Two of these grip small parts on a robot's electric gripper: blocks and pins of 10 to 20 mm, up to 0.3 kg.

Each mounts on the outer face of a sliding jaw. The jaw is 10 mm wide and 6 mm thick, and stands 16 mm out of the gripper's top face. It has two M3 threads, 5 and 12 mm above that face. Its outer face moves between 7 and 17 mm from the centre plane. The clamping force is 40 N.

A camera lamp beside the gripper ends 53 mm above the same face, and the fingertips should pass it by at least 20 mm. Pins may come upright or lying across the fingers, and must not roll. The pair should close to 8 mm or less and open to 24 mm or more. Annual quantity is 3,000.

A plain bar covers most of this, so each finger is sawn from 12 by 10 mm 6061, 77 mm long. It starts 1 mm above the gripper and passes the lamp by 25 mm.

At the root, 4 mm is milled away over 15.2 mm, so that the finger hooks over the jaw's end with 0.2 mm to spare. The gripping faces then stand 4 mm inside the jaws' outer faces, and the gap runs from 6 to 26 mm.

The root is 6 mm thick. At the upper screw hole, 40 N × 58 mm on a section of 8.6 by 6 mm gives 45 MPa, which is low for this alloy.

Two vee grooves of 120 degrees, 1.7 mm deep, seat round parts: one along the finger, one across it 8 mm from the tip. Pins up to about 12 mm lie on the groove's flanks; larger ones rest on its edges and may be marked. Black anodising protects the surface.

The model, in CadQuery:

```python
"""Finger. Z = 0 is its lower end, 1 mm above the gripper's top face; y = 0 is its outer face, and it grips toward -Y."""

import math
import cadquery as cq

CLEAR = {3: 3.4}
JAW = (10, 6, 16)
FINGER = (12, 10, 77)
FINGER_ROOT = 6
JAW_SCREWS = (5, 12)

width, thickness, height = FINGER
step = JAW[2] - 11 + 20.4 / 2
vee_depth = 1.7
half = vee_depth * math.tan(math.radians(60))
cross = height - 8

finger = (
    cq.Workplane("YZ")
    .polyline([(0, 0), (0, height), (-thickness, height), (-thickness, step), (-FINGER_ROOT, step), (-FINGER_ROOT, 0)])
    .close()
    .extrude(width / 2, both=True)
)

screw_holes = (
    cq.Workplane("XZ")
    .pushPoints([(0, z - 1) for z in JAW_SCREWS])  # they grip 6 to 26
    .circle(CLEAR[3] / 2)
    .extrude(FINGER_ROOT)
)
finger = finger.cut(screw_holes)

# 120 degree grooves seat round work, along and across
groove_along = (
    cq.Workplane("XY")
    .polyline([(-half, -thickness), (half, -thickness), (0, vee_depth - thickness)])
    .close()
    .extrude(height)
)
groove_across = (
    cq.Workplane("YZ")
    .polyline([(-thickness, cross - half), (-thickness, cross + half), (vee_depth - thickness, cross)])
    .close()
    .extrude(width / 2, both=True)
)
finger = finger.cut(groove_along).cut(groove_across)

result = finger
```
